Three inside edges of the rover's arm box need joining: lid to rear panel, lid to front panel, and floor to rear panel. One part should serve all three, which makes 36 a year.

Measure from the middle of the edge, where the panel's inner face meets the underside of the floor, or of the gasket under the lid, which is 0.8 thick when squeezed. Lid screws are M5, 11 from the panel: at 0 and ±117 in front, and at 0 and one of ±117 at the rear. Floor screws are M5 at ±117, also 11 from the panel. A panel has one M5 at 0, 11 down, where it meets the lid, and M5 at ±97, 11 down, where it meets the floor. Lid and floor screws enter from above. Panel screws enter from outside, when the inside can no longer be reached.

Below the floor, two deck rails leave 368 mm between them. The side walls carry the arm; allow 300 N on one edge for a hard stop. The box is closed by gaskets.

At three to a box, a stock section beats a folded strip: no blank, no bend, and a square heel that seats in the corner. I saw 20 x 20 x 3 aluminium angle to 260 mm, which fits between the deck rails with room to spare.

Both legs carry M5 clinch nuts, since nobody can reach inside. To make one part fit all three edges, each leg gets every hole that any edge uses: 0 and ±117 on the leg under lid or floor, 0 and ±97 on the leg behind the panel. Some nuts stay empty, which costs less than keeping two versions apart.

All of them sit 11 mm from the heel. There the two nuts at the middle, 8.7 mm across and 2 high, clear each other. The end nuts lie 13 mm from the sawn ends. An edge load of 300 N is light work even for a single M5. Drilling and reaming the seats is all the machining.

The model, in build123d:

```python
"""Box angle. The origin is the middle of the heel. It is drawn upside down: z runs down from lid or floor, and y away from the panel."""

from build123d import *

SILL_SCREW_X = 97
ANGLE, ANGLE_T, ANGLE_LENGTH, ANGLE_SCREW_X, ANGLE_HOLE = 20, 3, 260, 117, 11
CLINCH = {3: (4.2, 6.3, 1.5), 4: (5.4, 7.9, 2), 5: (6.4, 8.7, 2)}
Y = Vector(0, 1, 0)
Z = Vector(0, 0, 1)
BELOW = (Align.CENTER, Align.CENTER, Align.MAX)


def facing(point, out):
    return Plane(origin=point, z_dir=out).location


def holes(points, out, d, depth):
    """Plain holes into the face that looks along out."""
    with Locations(*[facing(p, out) for p in points]):
        Cylinder(d / 2, depth, align=BELOW, mode=Mode.SUBTRACT)


def nut_seats(rows, t):
    """Holes for clinch nuts. A row gives their size, their seats on the sheet's far face, and the way that face looks."""
    for size, points, out in rows:
        holes(points, out, CLINCH[size][0], t)


def outline(points, radius=0):
    with BuildSketch() as sketch:
        Polygon(*points, align=None)
        if radius:
            fillet(sketch.vertices(), radius)
    return sketch.sketch


ANGLE_NUTS = [(5, [(k * ANGLE_SCREW_X, ANGLE_HOLE, ANGLE_T) for k in (-1, 0, 1)], Z), (5, [(k * SILL_SCREW_X, ANGLE_T, ANGLE_HOLE) for k in (-1, 0, 1)], Y)]

with BuildPart() as angle:
    extrude(Plane.YZ * outline([(0, 0), (ANGLE, 0), (ANGLE, ANGLE_T), (ANGLE_T, ANGLE_T), (ANGLE_T, ANGLE), (0, ANGLE)]), ANGLE_LENGTH / 2, both=True)
    nut_seats(ANGLE_NUTS, ANGLE_T)

result = angle.part
```
